Please design the gear that drives two lock bars in opposite directions from one spindle, a quarter turn each way.

Datum is the spindle's axis and the bars' middle plane. The spindle is a 10 mm square with 2 mm corner radii. The bars are 3 mm thick, centred 10.5 mm to either side, with windows 4.8 mm long and 5 mm high at 8 mm pitch. With the bars thrown and the square's sides parallel to them, the nearest window on each bar is centred 2.5 mm from the line square to the bars through the axis, toward that bar's tail, which lies anticlockwise as seen from the front.

The gearbox has 16.2 mm bores, and round the teeth a space of 13.3 mm radius and 4.6 mm height. Along the axis there is room from 5.7 mm in front to 10.5 mm behind. Each bar resists with 200 N. Greased, indoors; 100,000 a year.

Eight teeth at the windows' 8 mm pitch give a pitch radius of 10.2 mm, which lies within the bars' thickness. A quarter turn then moves each bar 16 mm.

Sintered steel suits this number: teeth, hub and square hole are pressed in one stroke along the axis, then hardened to 45 HRC against wear and phosphated.

The teeth are 4.5 mm wide at the pitch circle, for 0.3 mm of backlash, and 4.2 mm high. Their flanks are curved to roll on a window's straight edge. At the root they narrow to about 3.4 mm; 200 N at the tip bends them with some 110 MPa. They stand 14° off the square's axes, which matches the thrown bars.

The hub is 15.8 mm across and runs in both halves of the box, 10 mm to the back, where it also steadies the spindle. Rounded corners in the square hole keep 1.5 mm of wall.

The part in FreeCAD (millimetres):

```python
"""Pinion."""

import FreeCAD as App
import Part
from FreeCAD import Vector
from math import acos, cos, degrees, hypot, pi, radians, sin, tan

DRIVE_SQUARE = 10
DRIVE_R = 2
SQUARE_PLAY = 0.1
WINDOW_L = 4.8
WINDOW_X = 29.5
TEETH, PITCH, TIP_R, ROOT_R, TOOTH_T, BACKLASH = 8, 8, 13, 8.6, 4.2, 0.3
HUB_R, HUB_FRONT, HUB_BACK = 7.9, 5.2, 10  # the long hub runs in the lid, as the spindle's second bearing
WINDOWS = [WINDOW_X - k * PITCH for k in range(5)]  # the plain tail stops the pinion just past the throw, which times the drive
PITCH_R = TEETH * PITCH / 2 / pi
AXIS = Vector(0, 0, 1)


def polar(r, angle):
    return Vector(r * cos(radians(angle)), r * sin(radians(angle)), -TOOTH_T / 2)


def flank(r):  # half the tooth's angle: an involute for a window's square edge, drawn as one arc
    pressure = acos(min(PITCH_R / r, 1))
    return degrees((WINDOW_L - BACKLASH) / 2 / PITCH_R - tan(pressure) + pressure)


def upright_edges(shape):  # of a shape centred on z = 0
    return [e for e in shape.Edges if abs(e.CenterOfMass.z) < 0.01]


face = [(r, flank(r)) for r in (PITCH_R + 0.45, TIP_R - 1.2, TIP_R)]
neck = (PITCH_R - 0.5, flank(PITCH_R) - 1.7)
foot = (HUB_R, flank(PITCH_R) - 0.7)

root = polar(HUB_R - 1, 0)
right = [polar(r, -angle) for r, angle in (foot, neck, *face)]
left = [polar(r, angle) for r, angle in (foot, neck, *face)]
outline = Part.Wire(
    Part.makePolygon([root] + right[:3]).Edges
    + [
        Part.Arc(right[2], right[3], right[4]).toShape(),
        Part.LineSegment(right[4], left[4]).toShape(),
        Part.Arc(left[4], left[3], left[2]).toShape(),
    ]
    + Part.makePolygon([left[2], left[1], left[0], root]).Edges
)
tooth = Part.Face(outline).extrude(Vector(0, 0, TOOTH_T))

wheel = Part.makeCylinder(ROOT_R, TOOTH_T, Vector(0, 0, -TOOTH_T / 2))
wheel = wheel.multiFuse([tooth.rotated(Vector(), AXIS, k * 360 / TEETH) for k in range(TEETH)]).removeSplitter()
corners = [
    e for e in upright_edges(wheel)
    if abs(hypot(e.CenterOfMass.x, e.CenterOfMass.y) - ROOT_R) < 0.01
]
wheel = wheel.makeFillet(0.5, corners).rotated(Vector(), AXIS, degrees(-WINDOWS[-1] / PITCH_R))

hub = Part.makeCylinder(HUB_R, HUB_BACK + HUB_FRONT, Vector(0, 0, -HUB_BACK))
side = DRIVE_SQUARE + SQUARE_PLAY
drive = Part.makeBox(side, side, 2 * HUB_BACK, Vector(-side / 2, -side / 2, -HUB_BACK))
drive = drive.makeFillet(DRIVE_R - 0.1, upright_edges(drive))

result = wheel.fuse(hub).cut(drive).removeSplitter()
Part.show(result)
```
